- Joins two air tubes from a drone's sealed hull to one outlet above the hub, so that the barometer inside feels outside pressure.
- Sits under the hub's top plate, which is 2 mm thick. Datum: the plate's underside at the hub's centre, z up.
- Two silicone tubes, 4 mm outside and 2.5 mm inside, come up from below at x = ±6, y = 0. They must push in and stay.
- The plate has a 6.2 mm hole at (0, 15). Above it a foam ball, 22 mm in diameter with a 6 mm hole up to its centre, keeps out spray. The ball's centre is at z = 14.
- Motor leads cross about 8 mm below the plate. None comes within 11 mm of the hub's centre.
- No load beyond the tubes' pull. Spray and vibration.
- One per craft, 100 a year.

The air has to turn twice inside a body that fits above the leads, so I keep the body 6 mm high. Only the tubes' sockets hang lower, to 10 mm below the plate; they end 9.3 mm from the hub's centre, so the leads pass outside them. Milled, it would need cross-drilled passages with plugs, each a possible leak. Powder printing in PA12 makes the T-shaped passage in one piece. I give it 3 × 3 mm, about the area of both tubes together, and it opens straight into the stem, so the loose powder can be blown out there.

The stem is 6 mm in diameter with a 3 mm bore. It rises 12 mm through the plate and ends inside the foam ball, which it also holds. Below, each tube enters a 4 mm socket. The socket's mouth narrows from 4.4 to 3.4 mm, so the soft tube slips in and is gripped behind the narrow place. The flat top is bonded to the plate, so the part needs no screws.

The part in FreeCAD (millimetres):

```python
"""Breather manifold. Joins both breather tubes to the stem under the foam ball; hangs under the top plate."""

import FreeCAD as App
import Part
from FreeCAD import Vector


def pair(x, y):
    return [(x, y), (-x, y)]


def slot(a, b, width, z, height):
    """Upright slot between the end centres a and b, from z up by height."""
    a, b = Vector(*a, z), Vector(*b, z)
    d = (b - a).normalize() * (width / 2)
    n = Vector(-d.y, d.x, 0)
    wire = Part.Wire([
        Part.LineSegment(a - n, b - n).toShape(),
        Part.Arc(b - n, b + d, b + n).toShape(),
        Part.LineSegment(b + n, a + n).toShape(),
        Part.Arc(a + n, a - d, a - n).toShape(),
    ])
    return Part.Face(wire).extrude(Vector(0, 0, height))


LEAD_IN = 0.5
BREATHER_X = 6
BREATHER_D = 4
BREATHER_BORE = 2.5
BALL_Y = 15
STEM_D, STEM_BORE, STEM_H, MANIFOLD_H, BARB_L = 6, 3, 12, 6, 6

manifold = slot((-BREATHER_X, 0), (BREATHER_X, 0), 7, -MANIFOLD_H, MANIFOLD_H)
manifold = manifold.fuse(slot((0, 0), (0, BALL_Y), 8, -MANIFOLD_H, MANIFOLD_H))

stem = Part.makeCylinder(STEM_D / 2, STEM_H, Vector(0, BALL_Y, 0))
stem = stem.makeChamfer(LEAD_IN, [e for e in stem.Edges if e.CenterOfMass.z > STEM_H - 0.01])
manifold = manifold.fuse(stem).removeSplitter()

for x, y in pair(BREATHER_X, 0):
    socket_end = -MANIFOLD_H - (BARB_L - 2)
    manifold = manifold.fuse(Part.makeCylinder(BREATHER_D / 2 + 1.3, BARB_L - 2, Vector(x, y, socket_end)))
    # sockets for the tubes, each with a barb in its mouth
    manifold = manifold.cut(Part.makeCylinder(BREATHER_D / 2, 2, Vector(x, y, -MANIFOLD_H - 2)))
    manifold = manifold.cut(Part.makeCylinder(BREATHER_BORE / 2, 2, Vector(x, y, -MANIFOLD_H)))
    manifold = manifold.cut(
        Part.makeCone(BREATHER_D / 2 + 0.2, BREATHER_D / 2 - 0.3, BARB_L - 4, Vector(x, y, socket_end))
    )

# air passage
passage_z = -MANIFOLD_H / 2 - STEM_BORE / 2
passage = slot((-BREATHER_X, 0), (BREATHER_X, 0), STEM_BORE, passage_z, STEM_BORE)
passage = passage.fuse(slot((0, 0), (0, BALL_Y), STEM_BORE, passage_z, STEM_BORE)).removeSplitter()
manifold = manifold.cut(passage)
manifold = manifold.cut(
    Part.makeCylinder(STEM_BORE / 2, STEM_H + MANIFOLD_H, Vector(0, BALL_Y, -MANIFOLD_H / 2))
)

result = manifold.removeSplitter()
Part.show(result)
```
